Our robot's elbow drive is overloaded by the arm in front of it, so a lever runs out behind the shoulder to carry balancing mass, one block on each side. Together the blocks must give at least 2.3 kN m about the shoulder with the lever level.

Distances are from the shoulder axis, backward along the lever. Each block sits on faced bosses 62 from the middle plane. Three M20 studs at 826, 968 and 1,110 lie on the centreline; two M12 studs lie at 897, 8 above it, and at 1,039, 8 below. The studs pass through lever and both blocks.

Keep outside a radius of 750, where the robot's body is, and within 195 of the middle plane, where the balancers are. Each block is lifted on by crane. 80 a year.

What counts here is moment in a narrow space, so I want dense, cheap metal far back. Steel plate beats cast iron, which would need about 9% more volume and a pattern as well. S235, 100 thick, is flame cut to outline and ends 162 from the middle plane.

The outline is about 420 by 520 and stays 762 or more from the shoulder. Less its holes it weighs 132 kg, with the centre 0.98 m back. Two blocks give 2 × 132 × 9.81 × 0.98 = 2.5 kN m.

Five plain holes, three Ø22 and two Ø13.5, let the block slide over the studs without fitting work. A Ø50 hole near the upper edge takes a sling in a protective sleeve, with both ends up on the crane hook. The hook itself must not go in the hole: it can't reach round 100 of plate, and would carry the block on its tip. The hole lies almost straight above the centre of mass, so the block hangs nearly upright while it is guided on. The cut edges are broken for the fitters' hands, and the block is painted red.

CAD program (CadQuery, mm):

```python
"""Counterweight, drawn about the shoulder axis: x runs forward, so places behind the shoulder are negative, and y runs up. z = 0 is a face of the plate, not the robot's middle plane."""

import cadquery as cq

CLEARANCE = {4: 4.5, 5: 5.5, 6: 6.6, 8: 9, 10: 11, 12: 13.5, 16: 17.5, 20: 22}

STUDS, SMALL_STUDS = [(-1110, 0), (-968, 0), (-826, 0)], [(-1039, -8), (-897, 8)]
WEIGHT_THICK = 100
WEIGHT_OUTLINE = [(-1179, -60, 900), (-1160, -271, 14), (-1056, -265, 300), (-915, -226, 60), (-760, -58, 30), (-775, 186, 20), (-1021, 255, 20), (-1172, 122, 24)]
WEIGHT_EYE = (-971, 205)


def weight_blank():
    blank = cq.Workplane("XY").polyline([(x, y) for x, y, r in WEIGHT_OUTLINE]).close().extrude(WEIGHT_THICK)
    for x, y, r in WEIGHT_OUTLINE:
        blank = blank.edges(cq.selectors.NearestToPointSelector((x, y, WEIGHT_THICK / 2))).fillet(r)
    return blank


result = (
    weight_blank()
    .faces(">Z")
    .workplane(origin=(0, 0, WEIGHT_THICK))
    .pushPoints(STUDS)
    .hole(CLEARANCE[20])
    .pushPoints(SMALL_STUDS)
    .hole(CLEARANCE[12])
    .pushPoints([WEIGHT_EYE])
    .hole(50)
)
```
